The shoulder gear of a robot arm passes its torque to the neighbouring link through this part. Sizes are along the joint's axis from the link's end face, positive into the joint.
- Link: bore 160, from 0 to -18, outside 179. Twelve M6 x 25 countersunk screws at 15° + 30° steps and eight 8 x 20 dowels at 30° and 60° in each quarter enter radially at -9. The dowel holes are reamed through both.
- Lip seal: runs on 110 mm, from 1 to 9.
- Bearing's inner ring: bore 100, from 9 to 25. A hub fills the last 3 mm of that bore.
- Gear: eight M12 x 35 screws on a 60 mm circle, with 12 mm of other parts under their heads.
- Cable tube: 30 outside, 26 inside, pressed 16 deep. Cables fan out toward the link.
- Torque: 1,530 Nm at peak.
- Moment across the axis: up to 1,400 Nm, when the arm's base joint swings the link.
- 150 a year.

Everything that matters here is round and has to share one axis: link spigot, seal track, bearing seat and tube seat. It is therefore turned, then drilled. 7075-T6 is strong enough for M12 threads and weighs about 1.35 kg; steel would be 3.8 kg out on the arm. Bare, though, it is too soft for the seal's lip, which would wear a groove in it and let grease out. So the 110 mm track is hard anodized, 0.05 mm thick, and polished to Ra 0.2 to 0.8. Half of that coat grows outward, so the track is first turned to 109.95 mm. All other faces are masked, so that seats and threads keep their sizes.

From the link inward it steps down: a 160 mm disc, 18 thick, with 0.06 mm of play in the bore; a 110 mm track for the seal; and a 100 mm spigot, 13 long, which leaves 3 mm of the bearing's bore to the hub.

The M12 threads are 26.5 mm deep, since 23 mm of each screw reaches the flange. At peak torque each dowel takes 1,530 / (8 x 0.08) = 2.4 kN, about 28 MPa on the aluminium. The moment adds up to 1,400 x 0.0693 / (4 x 0.08²) = 3.8 kN along the axis on the outermost dowels. Together that is 4.5 kN and about 52 MPa, a tenth of what 7075-T6 yields at.

The 26 mm cable way opens to 38 mm at the link's end, so the cables don't bend over an edge.

CAD program (CadQuery, mm):

```python
"""Large output flange. z points into the joint, as in the brief, but the link's end face is at z = -129."""

import cadquery as cq

FIT = 0.06
LEAD = 0.5
PRESS = 0.03
BEARING_FIT = 0.012
PITCH = {6: 1, 12: 1.75}
JOINT_GAP = 1
HUB_T = 3
HUB_PILOT = 3
BOSS_T = 6
TUBE_SEAT = 16
MOUTH = 6

hollow = 32  # shaft bore
way = 26 / 2  # cable tube bore
step = 1  # from one seat of the shaft to the next
tube = hollow - 2 * step

ring = (100, 140, 16)  # bore, outside, width
seal = (110, 130, 8)  # likewise; its diameters are also those of the ring's two shoulders

out = 128  # from the branch's axis to the output end
socket = 18  # depth of the branch's pilot bore
radial = (12, 6, 25)  # screws through the branch: count, size, length
pins = (8, 8, 20)  # dowels between them: count, diameter, length
spigot = 160  # of what goes into the branch
output = (8, 12, 35, 60)  # flexspline to flange

face = -out + seal[2]  # front of the output bearing
heel = face + ring[2]  # and its back
shoulder = -out - JOINT_GAP
nose = shoulder - socket  # end of the output flange
neck = 90 - 0.5  # radius of the branch and the output end
top = heel - HUB_PILOT
stop = top - TUBE_SEAT


def spaced(count, start=0):
    return [start + 360 * k / count for k in range(count)]


def hole_form(d, depth, thread=0, pitch=0):
    """A blind hole down from the origin; if tapped, d is the major diameter."""
    r, c = d / 2, (d - pitch) / 2
    points = [(0, 0.5), (r, 0.5)]
    if thread:
        points += [(r, -thread), (c, -thread)]
    points += [(c, -depth), (0, -depth - 0.6 * c)]
    return cq.Workplane("XZ").polyline(points).close().revolve(360, (0, 0, 0), (0, 1, 0))


def tapped(m, length):
    return hole_form(m, length + 3 * PITCH[m], length, PITCH[m])


def drill(body, form, angles):
    for a in angles:
        body = body.cut(form.rotate((0, 0, 0), (0, 0, 1), a))
    return body


# The track is drawn finished: hard anodized 0.05 thick and polished to Ra 0.2 to 0.8, with all other faces masked
track = seal[0] / 2
rim = (spigot - FIT) / 2
inner = (ring[0] - BEARING_FIT) / 2
seat = (tube - PRESS) / 2

# The turned section, with a lead-in on each square outer corner
section = [
    (way + MOUTH, nose),
    (rim - LEAD, nose),
    (rim, nose + LEAD),
    (rim, shoulder - LEAD),
    (rim - LEAD, shoulder),
    (track, shoulder),
    (track, face - LEAD),
    (track - LEAD, face),
    (inner, face),
    (inner, top - LEAD),
    (inner - LEAD, top),
    (seat + LEAD, top),
    (seat, top - LEAD),
    (seat, stop),
    (way + LEAD, stop),
    (way, stop - LEAD),
    (way, stop - 4),
]
flange = cq.Workplane("XZ").polyline(section).close().revolve(360, (0, 0, 0), (0, 1, 0))

# Threads for the flexspline's screws
count, m, length, pcd = output
form = tapped(m, length - BOSS_T - HUB_T - HUB_PILOT + 2 * PITCH[m])
flange = drill(flange, form.translate((pcd / 2, 0, top)), spaced(count))

middle, wall = nose + socket / 2, neck - spigot / 2

# Threads for the screws through the branch
count, m, length = radial
form = tapped(m, length - wall + 2).rotate((0, 0, 0), (0, 1, 0), 90)
flange = drill(flange, form.translate((spigot / 2, 0, middle)), spaced(count, 180 / count))

# For the dowels that carry a link's torque and moment
_, d, length = pins
form = hole_form(d, length - wall + 2.5).rotate((0, 0, 0), (0, 1, 0), 90)
flange = drill(flange, form.translate((spigot / 2, 0, middle)), spaced(4, 30) + spaced(4, 60))

result = flange
```
